We need 500,000 coil formers a year for a 24 V relay that runs in 55 °C air. Each holds 5,200 turns of 0.11 mm wire, about 90 mm² of winding section, and sits between a steel frame and the core's 10.5 mm head, 18.2 mm apart, on an 8 mm core. From the core's axis at the frame's inner face, the frame is 17.6 wide and its top leg's underside lies 12.7 up, with a 1 mm inside bend; the relay's base lies 16.2 below. Two brass tags, 0.6 thick, stand 11.1 to each side, and a terminal's fork, 2.2 wide, reaches round each one between 9.7 and 9.2 below the axis. The former must not turn, and the tags must stay clear of the wire.

The winding needs a smooth, stiff spool that keeps its shape when the coil is warm, so I mould it in PA6-GF30. Two side jaws form the winding room, and the flanges' inner faces have 0.6 degrees of draft toward them. The room is 15.2 mm long over a 10.1 mm barrel, so the wire fills it to a diameter of 22 mm.

The rear flange is 27.4 mm wide, enough to reach past both tags. Notches let the forks in, and slits 0.54 mm wide grip the 0.6 mm tags. The flange's lower corners are cut to 1.2 mm thick, about 0.5 mm thinner on the winding side, which gives the tags' stakes a place out of the wire's way.

Two wings reach back 1 mm on either side of the frame with 0.2 mm of play and stop the bobbin from turning. The bore is drafted from the middle both ways, and is tightest there at 8.2 mm.

CAD program (CadQuery, mm):

```python
"""Bobbin. Along y from the face that lies on the frame."""

from math import radians, tan
import cadquery as cq

DRAFT, CORNER_R, SEAT_PLAY = 0.6, 0.3, 0.2
SIDES = (-1, 1)
COLUMN = 11.1
SLOT_GRIP = 0.06
FRAME_W = 17.6
FRAME_T = 2
FRAME_R = 1
FRAME_Y = -13.5
FRAME_TOP_Z = 46.2
HINGE_Y = 6.5
CORE_Z = 31.5
CORE_HEAD_H = 1.7
FLANGE_W, FLANGE_T, FLANGE_R, FLANGE_BOTTOM_Z, FLANGE_TOP_Z = 27.4, 1.8, 0.8, 15.7, 44.2
NOTCH_X, NOTCH_BOTTOM_Z, NOTCH_TOP_Z, WING_T = 9.7, 19.4, 23, 1
BORE_D, BARREL_D, CHEEK_D, CHEEK_T = 8.2, 10.1, 23.4, 1.2
TAG_T, TAG_Z = 0.6, 18
TAG_RECESS = 0.6
SHIM_T = 0.1
SEAT_W = FRAME_W + 2 * SEAT_PLAY
TOP_LEG_H = FRAME_TOP_Z - CORE_Z
BOBBIN_L = HINGE_Y - SHIM_T - CORE_HEAD_H - FRAME_Y
WINDING_L = BOBBIN_L - FLANGE_T - CHEEK_T


def winding_room():
    """Side view of the room between the bobbin's flanges, which opens toward both jaws of the mould."""
    reach = FLANGE_W
    slope, rear, front = reach * tan(radians(DRAFT)), FLANGE_T, FLANGE_T + WINDING_L
    return [(rear, 0), (rear - slope, -reach), (front + slope, -reach), (front, 0), (front + slope, reach), (rear - slope, reach)]


under = TOP_LEG_H - FRAME_T - SEAT_PLAY

flange = (
    cq.Workplane("XZ")
    .center(0, (FLANGE_BOTTOM_Z + FLANGE_TOP_Z) / 2 - CORE_Z)
    .rect(FLANGE_W, FLANGE_TOP_Z - FLANGE_BOTTOM_Z)
    .extrude(-FLANGE_T)
    .edges("|Y")
    .fillet(FLANGE_R)
)

# Notches and slits for the tags
notches = (
    cq.Workplane("XZ")
    .pushPoints([(s * FLANGE_W / 2, (NOTCH_BOTTOM_Z + NOTCH_TOP_Z) / 2 - CORE_Z) for s in SIDES])
    .rect(FLANGE_W - 2 * NOTCH_X, NOTCH_TOP_Z - NOTCH_BOTTOM_Z)
    .extrude(-FLANGE_T)
)
slits = (
    cq.Workplane("XZ")
    .pushPoints([(s * COLUMN, (TAG_Z + NOTCH_TOP_Z) / 2 - CORE_Z) for s in SIDES])
    .rect(TAG_T - SLOT_GRIP, NOTCH_TOP_Z - TAG_Z)
    .extrude(-FLANGE_T)
)
flange = flange.cut(notches).cut(slits)

cheek = cq.Workplane("XZ", origin=(0, BOBBIN_L, 0)).circle(CHEEK_D / 2).extrude(CHEEK_T)
room = cq.Workplane("YZ").polyline(winding_room()).close().extrude(FLANGE_W, both=True)
bobbin = flange.union(cheek).cut(room)

# The lower corners are thinner, so that the tags' stakes lie clear of the wire
recesses = (
    cq.Workplane("XZ", origin=(0, FLANGE_T - TAG_RECESS, 0))
    .pushPoints([(s * FLANGE_W / 2, (FLANGE_BOTTOM_Z + NOTCH_TOP_Z) / 2 - CORE_Z) for s in SIDES])
    .rect(FLANGE_W - 2 * NOTCH_X, NOTCH_TOP_Z - FLANGE_BOTTOM_Z)
    .extrude(-TAG_RECESS)
)
bobbin = bobbin.cut(recesses)

# Two wings flank the frame and keep the bobbin from turning; each runs on as a rib between frame and tag
wing = (
    cq.Workplane("XZ")
    .polyline([
        (SEAT_W / 2, NOTCH_BOTTOM_Z - CORE_Z),
        (NOTCH_X, NOTCH_BOTTOM_Z - CORE_Z),
        (NOTCH_X, NOTCH_TOP_Z - CORE_Z),
        (FLANGE_W / 2, NOTCH_TOP_Z - CORE_Z),
        (FLANGE_W / 2, FLANGE_TOP_Z - CORE_Z),
        (SEAT_W / 2, FLANGE_TOP_Z - CORE_Z),
    ])
    .close()
    .extrude(WING_T)
    .edges("|Y").edges(">X").edges(">Z")
    .fillet(FLANGE_R)
)
bobbin = bobbin.union(wing).union(wing.mirror("YZ"))
bobbin = bobbin.faces("<Y").edges().fillet(CORNER_R)

# Room for the frame's bend and top leg
seat = (
    cq.Workplane("YZ")
    .polyline([(0, under - FRAME_R), (FRAME_R, under), (FLANGE_T, under), (FLANGE_T, TOP_LEG_H), (0, TOP_LEG_H)])
    .close()
    .extrude(SEAT_W / 2, both=True)
)
barrel = cq.Workplane("XZ").circle(BARREL_D / 2).extrude(-BOBBIN_L)
bore = (
    cq.Workplane("XZ", origin=(0, BOBBIN_L / 2, 0))
    .circle(BORE_D / 2)
    .extrude(BOBBIN_L / 2, both=True, taper=-DRAFT)
)

result = bobbin.cut(seat).union(barrel).cut(bore)
```
